This wall parts a tow tractor's battery from the driver standing behind it. From the centreline (x, left positive), nose (y) and floor (z), in mm:

- Side plates: inner faces at x ±415, lower edges at z 75. Battery: rear at y 995, pole tops at z 722. Platform: starts at y 1006.
- Nose cover: its rear flanges rest on a slope through y 974, z 939, falling 47.5° rearward, with M6 screws at x ±398, y 986.
- Console support: a tube with its underside at z 951, M6 at x ±350, y 875. Its side rails fill x ±383–413 and end at y 907.
- Battery connector: x 215, z 820, two M6 38 apart, one above the other. Its loose half passes inside at x 355, through a 90 mm bush.
- Cables: 32 mm bushes at x 30, z 820 and x 150, z 100.

Charging gas needs at least 150 cm² of outlet above the cells, closed to fingers. Build 120 a year.

Three supports at different angles can all be met by one sheet: upright behind the battery, sloping under the nose cover, and level under the console's tube. I laser-cut it from 6 mm S235 and bend it twice. The M6 threads are tapped in the welded frame, so welding can't pull them out of place.

The upright part fills y 1000 to 1006, 5 mm behind the battery and flush with the platform's front edge. The level part ends at y 845, and its corners are cut away outside x ±380 to clear the console's rails.

Eighteen upright slots, each 100 × 10 mm with round ends, give 176 cm². They lie between z 785 and 885, above the poles, and are too narrow for a finger. They occupy the right half, because the connector and its leads need the left. There a 90 mm hole lets the battery's half of the connector through.

The model, in CadQuery:

```python
"""Rear bulkhead."""

import cadquery as cq

HALF = 425
SHELL_T = 2
TAIL = [(943, 976), (1008, 905)]  # y, z: slanted rear edge
TAIL_SCREW = (398, 17)
VENT_W, VENT_PITCH = 10, 20  # outlets for the battery's gas, too narrow for a finger
PLATE_T = 10
SILL_Z = 75
INNER = HALF - PLATE_T
REAR_WALL_Y = 1000
THIN_T = 6
WIRE_HOLE = 32
WIRE_X = 150
WIRE_Z = 100
BAY_VENTS, BAY_VENT_H = [(-380 + VENT_PITCH * k, 835) for k in range(18)], 100  # 176 cm2 above the cells; the battery's bay is open below
RAIL_X = 383
TUBE = 30
CROSS_TUBES, TUBE_BOLTS, LEDGE_Y = [(565, 911), (875, 966)], 700, 845  # the screws lie beside the console, so the console and its support come off as one
SMALL_SCREWS = 76
PLUG_AT = (215, 820)
FEED_X = 30
LEAD_X = 355
LEAD_HOLE = 90


def holes(places, d, plane, depth):
    """Plain holes, to a depth below the plane."""
    return cq.Workplane(plane).pushPoints(places).circle(d / 2).extrude(-depth)


def tail_plane():
    """Outer face of the shell's rear flanges, seen in the side elevation."""
    (y0, z0), (y1, z1) = TAIL
    return cq.Plane(origin=(0, (y0 + y1) / 2, (z0 + z1) / 2), xDir=(1, 0, 0), normal=(0, z0 - z1, y1 - y0))


def rear_bulkhead_line(inset=0):
    """Up behind the battery, forward under the shell's flanges, then level under the hood support.

    The outer face, or a line inset from it; corners are (y, z, radius).
    """
    slope = tail_plane()
    y, top = REAR_WALL_Y + THIN_T - inset, CROSS_TUBES[1][1] - TUBE / 2 - inset
    o = slope.origin - slope.zDir * (SHELL_T + inset)
    fall, r = slope.zDir.y / slope.zDir.z, 2.5 * THIN_T - inset
    return [(y, SILL_Z, 0), (y, o.z - (y - o.y) * fall, r), (o.y - (top - o.z) / fall, top, r), (LEDGE_Y, top, 0)]


line = rear_bulkhead_line()
corners = [*line, *reversed(rear_bulkhead_line(THIN_T))]
top = line[-1][1]

# bent sheet
wall = (
    cq.Workplane("YZ", origin=(-INNER, 0, 0))
    .polyline([(y, z) for y, z, r in corners])
    .close()
    .extrude(2 * INNER)
)
for y, z, r in corners:
    if r:
        wall = wall.edges(cq.selectors.NearestToPointSelector((0, y, z))).fillet(r)

# room for the rails
notch = (
    cq.Workplane("XY", origin=(RAIL_X - 3, LEDGE_Y - 5, top - THIN_T))
    .box(HALF - RAIL_X + 3, 925 - LEDGE_Y + 5, THIN_T, centered=False)
    .edges("|Z and >Y and <X")
    .fillet(5)
)
wall = wall.cut(notch).cut(notch.mirror("YZ"))

# screws into the cross tube and the shell's flanges
ledge = cq.Plane(origin=(0, 0, top), xDir=(1, 0, 0), normal=(0, 0, 1))
wall = wall.cut(holes([(i * TUBE_BOLTS / 2, CROSS_TUBES[1][0]) for i in (-1, 1)], 6, ledge, THIN_T))
wall = wall.cut(holes([(i * TAIL_SCREW[0], TAIL_SCREW[1]) for i in (-1, 1)], 6, tail_plane(), 10))

# wires, leads and plug
rear = cq.Plane(origin=(0, REAR_WALL_Y, 0), xDir=(1, 0, 0), normal=(0, -1, 0))
wall = wall.cut(holes([(WIRE_X, WIRE_Z), (FEED_X, PLUG_AT[1])], WIRE_HOLE, rear, THIN_T))
wall = wall.cut(holes([(LEAD_X, PLUG_AT[1])], LEAD_HOLE, rear, THIN_T))
wall = wall.cut(holes([(PLUG_AT[0], PLUG_AT[1] + j * SMALL_SCREWS / 4) for j in (-1, 1)], 6, rear, THIN_T))

# vents
wall = wall.cut(cq.Workplane(rear).pushPoints(BAY_VENTS).slot2D(BAY_VENT_H, VENT_W, 90).extrude(-THIN_T))

result = wall
```
